This cover closes the right side of a trolling motor's deck mount. Positions are x forward from the steering shaft, h above the deck, and depth outward from the mount's wall.

- Wall: M6 threads at x -305 and -22, h 45.
- Cover the latch gear on the wall, which stands out 17 mm, and the mount's 20 mm flange.
- A 13 mm wide lever, 9 to 12 mm off the wall, pivots at x -334, h 20. Its arm leaves to the rear, 31 degrees above level, and swings down 20 degrees.
- A pod rest stands on the wall from x 5 to 107, 14 mm deep.
- Carry a radio receiver by two 2.9 mm screws at x -250 and -178, h 42, its back 18 mm off the wall. Its key at x -184, h 73 must be reachable.
- Hold down the centre cover's tab: 20 mm long at x -276, h 68 to 71.
- Depth up to 50 mm; sun, salt and knocks from feet; radio must pass.
- 20,000 a year.

The plate must let radio through and stand sun and salt, so it is moulded in ASA, which also pays at 20,000 a year. The wall is 3 mm and the sides slope inward, so the part leaves the mould freely.

Two 17.5 mm bosses reach the mount's wall and take the M6 screws on 4 mm seats, with the heads sunk in 12.6 mm recesses. The stiffening ribs are 1.5 mm thick. Those over the latch gear start 19 mm from the wall, 2 mm clear of its highest point.

A notch in the rear rim, 13 mm deep and from h 15 to 62, lets the lever swing. A gap 14.5 mm deep clears the pod rest. Two 6.5 mm bosses end at 18 mm for the receiver, and a 7 mm hole reaches its key. A small ledge 0.2 mm above the tab traps the centre cover, which then needs no screws. The foot ends 1 mm above the deck.

The part in CadQuery (millimetres):

```python
"""Right side plate."""

import math
import cadquery as cq

DRAFT = 1
WALL = 3  # moulded covers
RIB = 1.5
CLEAR = {3: 3.4, 4: 4.5, 5: 5.5, 6: 6.6}  # clearance holes, ISO 273
CHANNEL_TOP = 68
PLATE_SCREWS = [(-305, 45), (-22, 45)]
PLATE_FOOT, PLATE_BAND = 1, 17
PLATE_REAR = [(-391, -20), (-40, -20), (-40, 72), (-131, 93, 500), (-249, 104, 500), (-348, 96, 45), (-382, 50, 110)]
PLATE_REAR_FACE = [(-374, -20), (-45, -20), (-45, 43), (-150, 63, 500), (-250, 73, 400), (-338, 71, 28), (-366, 38, 80)]
PLATE_FRONT = [(-88, -20), (85, -20), (103, 52, 25), (97, 67, 5), (9, 85), (8, 90, 2), (-44, 90, 18), (-76, 55, 90)]
PLATE_FRONT_FACE = [(-70, -20), (78, -20), (96, 51, 20), (92, 61, 4), (3, 78), (2, 82, 1), (-36, 82, 14), (-60, 52, 80)]
PLATE_REAR_DEPTH, PLATE_FRONT_DEPTH = (-360, 32, -1.2), (-60, 34, -3)  # at x, depth, slope in degrees
PLATE_PANEL, PLATE_PANEL_DEPTH = [(-320, 6, 2), (-90, 6, 2), (-84, 46, 2), (-152, 59, 400), (-240, 68, 400), (-288, 68, 18)], 0.6
SCOOPS, SCOOP_END, SCOOP_R, SCOOP_DEPTH = [(-24, 65), (-44, 39), (-48, 17)], 56, 8, 3.4
PLATE_BOSS, PLATE_RECESS, PLATE_SEAT = 17.5, 12.6, 4
PLATE_RIB_FOOT = 19
PLATE_RIBS = [((-5, 27.5), (86, 27.5)), ((-5, 52), (88, 52)), ((-160, 8), (-160, 100)), ((-160, 56), (-70, 44)), ((-311, 52), (-345, 92))]
LEARN_HOLE, LEARN_HOLE_D = (-184, 73), 7
LEVER_SLOT = (-400, -368, 15, 62, 13)
RECEIVER_AT = (-214, 50)
RECEIVER_TOP = 18
RECEIVER_SCREWS = [(side * 36, -8) for side in (1, -1)]
COVER_TAB, COVER_TAB_SIZE = -276, (20, 8, 3)
REST_DEPTH = 14
REST_PROFILE = [(5, 38, 4), (82, 38), (82, 3, 2), (93, 3, 4), (107, 50, 40), (105, 91, 12), (42, 91, 42), (21, 115, 4), (10, 115, 4)]


def tan(degrees):
    return math.tan(math.radians(degrees))


def polar(radius, degrees, about=(0, 0)):
    return about[0] + radius * math.cos(math.radians(degrees)), about[1] + radius * math.sin(math.radians(degrees))


def around(points):
    return zip([points[-1], *points[:-1]], points, [*points[1:], points[0]])


def outline(points):
    """A closed wire from corners (u, v) or (u, v, radius)."""
    runs = []
    for before, here, after in around(points):
        corner, radius = cq.Vector(*here[:2]), here[2] if len(here) > 2 else 0
        if not radius:
            runs.append([corner])
            continue
        back, on = (cq.Vector(*before[:2]) - corner).normalized(), (cq.Vector(*after[:2]) - corner).normalized()
        half = back.getAngle(on) / 2
        reach = radius / math.tan(half)
        runs.append([corner + back * reach, corner + (back + on).normalized() * (radius / math.sin(half) - radius), corner + on * reach])
    edges = []
    for _, run, following in around(runs):
        if len(run) == 3:
            edges.append(cq.Edge.makeThreePointArc(*run))
        if (run[-1] - following[0]).Length > 1e-6:
            edges.append(cq.Edge.makeLine(run[-1], following[0]))
    return cq.Wire.assembleEdges(edges)


def inset(points, by):
    """The corners of an outline that lies so far inside another."""
    way = math.copysign(1, sum(a[0] * b[1] - b[0] * a[1] for _, a, b in around(points)))
    moved = []
    for before, here, after in around(points):
        a, b = ((cq.Vector(*q[:2]) - cq.Vector(*p[:2])).normalized() for p, q in ((before, here), (here, after)))
        shift = cq.Vector(-a.y - b.y, a.x + b.x) * (way * by / (1 + a.dot(b)))
        radius = here[2] if len(here) > 2 else 0
        moved.append((here[0] + shift.x, here[1] + shift.y, radius and max(radius - by * way * math.copysign(1, a.cross(b).z), 0.3)))
    return moved


def rectangle(u0, u1, v0, v1):
    return [(u0, v0), (u1, v0), (u1, v1), (u0, v1)]


def faceted(*levels):
    """A ruled loft through outlines, each given as (plane, corners)."""
    return cq.Solid.makeLoft([outline(points).moved(cq.Location(plane)) for plane, points in levels], True)


def drafted(points, start, end, draft=DRAFT, on=cq.Plane.XY()):
    """An outline extruded from one height to another, narrowing by the draft as it goes."""
    foot, top = (cq.Plane(on.toWorldCoords((0, 0, height)), on.xDir, on.zDir) for height in (start, end))
    return faceted((foot, points), (top, inset(points, (end - start) * tan(draft))))


def peg(d, start, end, draft=0, at=(0, 0)):
    """A boss or hole that is d across at its start and narrows by the draft toward its end."""
    foot, length = cq.Vector(*at, start), end - start
    if not draft:
        return cq.Solid.makeCylinder(d / 2, length, foot)
    return cq.Solid.makeCone(d / 2, d / 2 - length * tan(draft), length, foot)


def rib(a, b, thick, start, end, draft=-DRAFT):
    """A wall from one point to another."""
    across = math.degrees(math.atan2(b[1] - a[1], b[0] - a[0])) + 90
    return drafted([polar(side * thick / 2, across, at) for at, side in ((a, -1), (b, -1), (b, 1), (a, 1))], start, end, draft)


def plate_face(depth, below=0):
    x, z, slope = depth
    return cq.Plane(origin=(0, 0, z - below - x * tan(slope)), xDir=(1, 0, tan(slope)), normal=(-tan(slope), 0, 1))


def scoop(x, height, grow):
    """A round-nosed flute that fades out toward the bow."""
    radius, face = SCOOP_R + grow, plate_face(PLATE_FRONT_DEPTH)
    flute = (
        cq.Workplane("XZ")
        .moveTo(0, -radius)
        .threePointArc(polar(radius, -45), (radius, 0))
        .lineTo(radius, 160)
        .lineTo(0, 160)
        .close()
        .revolve(360, (0, 0), (0, 1))
    )
    rise = face.xDir + face.zDir * (SCOOP_DEPTH / (SCOOP_END - x))
    across = face.zDir - rise * (rise.dot(face.zDir) / rise.dot(rise))
    nose = cq.Plane(face.toWorldCoords((x, height, SCOOP_R - SCOOP_DEPTH)), across, rise)
    return flute.val().moved(cq.Location(nose))


def plate_body(wall=0):
    """A side plate's outer body or, with a wall, the room inside; y is the height above the deck, and z points outward from the mount's wall."""
    rear, front = (
        faceted(
            (cq.Plane.XY((0, 0, -wall)), inset(edge, wall)),
            (cq.Plane.XY((0, 0, band - 0.6 * wall)), inset(edge, wall + 1)),
            (plate_face(depth, wall), inset(face, 0.35 * wall)),
        )
        for edge, face, depth, band in (
            (PLATE_REAR, PLATE_REAR_FACE, PLATE_REAR_DEPTH, PLATE_BAND),
            (PLATE_FRONT, PLATE_FRONT_FACE, PLATE_FRONT_DEPTH, PLATE_BAND + 4),
        )
    )
    body = cq.Workplane(obj=rear).union(cq.Workplane(obj=front))
    return body.cut(cq.Workplane().newObject([scoop(x, height, wall) for x, height in SCOOPS]))


def plate_trims():
    """The foot, and the gap in which the pod rest stands."""
    foot = (
        cq.Workplane("YZ", origin=(-420, 0, 0))
        .polyline([(PLATE_FOOT, -5), (PLATE_FOOT + 0.8, 40), (-30, 40), (-30, -5)])
        .close()
        .extrude(540)
    )
    return [foot.val(), drafted(rectangle(REST_PROFILE[0][0] - 2, 130, -30, 130), -5, REST_DEPTH + 0.5)]


def plate_openings():
    """Screw recesses and the learn button's hole."""
    holes = [peg(PLATE_RECESS, PLATE_SEAT, 40, -DRAFT, at) for at in PLATE_SCREWS]
    return holes + [peg(LEARN_HOLE_D, 18, 40, -DRAFT, LEARN_HOLE)]


def lever_slot():
    return drafted(rectangle(*LEVER_SLOT[:4]), -5, LEVER_SLOT[4], 2)


receiver_bosses = [(RECEIVER_AT[0] + x, RECEIVER_AT[1] + h) for x, h in RECEIVER_SCREWS]
tab_half, tab_top = COVER_TAB_SIZE[0] / 2 + 0.3, CHANNEL_TOP + COVER_TAB_SIZE[2] + 0.2

fittings = [peg(PLATE_BOSS, 0, 40, -DRAFT, at) for at in PLATE_SCREWS]
fittings += [rib(a, b, RIB, PLATE_RIB_FOOT, 40, -0.5) for a, b in PLATE_RIBS]
fittings += [drafted(rectangle(x - RIB / 2, x + RIB / 2, 8, 110), PLATE_RIB_FOOT, 40, -0.5) for x, _ in PLATE_SCREWS]
fittings += [
    drafted(rectangle(x - RIB / 2, x + RIB / 2, CHANNEL_TOP, 110), 0.5, 40, -0.5)
    for x in (COVER_TAB - tab_half - RIB / 2, COVER_TAB + tab_half + RIB / 2)
]
fittings.append(drafted(rectangle(COVER_TAB - tab_half - 1, COVER_TAB + tab_half + 1, tab_top, tab_top + RIB), 0.5, 40, -0.5))  # holds the centre cover down
fittings += [peg(6.5, RECEIVER_TOP, 40, -DRAFT, at) for at in receiver_bosses]
inside = cq.Workplane().newObject(fittings).combine().intersect(plate_body(WALL / 2))

panel = drafted(PLATE_PANEL, -PLATE_PANEL_DEPTH, 1, -30, plate_face(PLATE_REAR_DEPTH))
screw_holes = [peg(CLEAR[6], 0, PLATE_SEAT, DRAFT, at) for at in PLATE_SCREWS]
receiver_holes = [peg(2.3, RECEIVER_TOP, RECEIVER_TOP + 7.7, 0, at) for at in receiver_bosses]

result = (
    plate_body()
    .cut(plate_body(WALL))
    .union(inside)
    .cut(cq.Workplane(obj=panel))
    .cut(cq.Workplane().newObject(plate_trims() + plate_openings()))
    .cut(cq.Workplane().newObject(screw_holes))
    .cut(cq.Workplane().newObject([lever_slot(), *receiver_holes]))
)
```
